Oil returning to the tank of a hydraulic moulding machine must not run straight back into the pump's suction strainer. Design the plate that makes it take the long way.

The tank is 759 mm long and 708 mm wide inside and holds 170 L. Measure from the inside of its rear wall, its floor and its centreline. The strainer is 110 mm in diameter, lies on the centreline 141 mm up, and ends 254 mm from the wall. The return filter's bowl is 95 mm in diameter, lies 215 mm off the centreline and 274 mm up, and ends 209 mm from the wall. The plate stands between them, 110 mm off the centreline, and joins the rear wall and the floor. A weld seam runs where those two meet.

The pump draws 110 L/min of warm mineral oil. Tank walls and floor are mild steel. Yearly need: 1,500.

Returning oil should travel along the tank and back, so the baffle is a plain upright plate fixed at the rear wall and open at its far end. It is laser cut from 6 mm S235 and welded to the wall and floor, which are the same steel.

It is 330 mm high because the oil stands 170,000,000 / (759 x 708) = 316 mm deep. The top is 14 mm above that, so the oil cannot take the short way over it.

At 560 mm long it reaches well past both the filter and the strainer, and leaves 199 mm to the front wall. Through that gap the oil moves at 1,833,000 / (199 x 316) = 29 mm/s.

The lower corner at the wall is cut off by 30 x 30 mm to clear the weld seam. That opening is under 1% of the main gap. The upper free corner has a 20 mm radius.

The model, in FreeCAD:

```python
"""Tank baffle.

x runs from the inside of the rear wall and y up from the floor.
z = 0 is the middle of the plate's thickness, 110 mm off the tank's centreline.
"""

import FreeCAD as App
import Part
from FreeCAD import Vector

wall = 6
length, h = 560, 330

points = [(30, 0), (length, 0), (length, h), (0, h), (0, 30)]
outline = Part.makePolygon([Vector(x, y, -wall / 2) for x, y in points + points[:1]])
baffle = Part.Face(outline).extrude(Vector(0, 0, wall))

corner = [e for e in baffle.Edges if e.CenterOfMass.isEqual(Vector(length, h, 0), 0.001)]
baffle = baffle.makeFillet(20, corner)

result = baffle
Part.show(result)
```
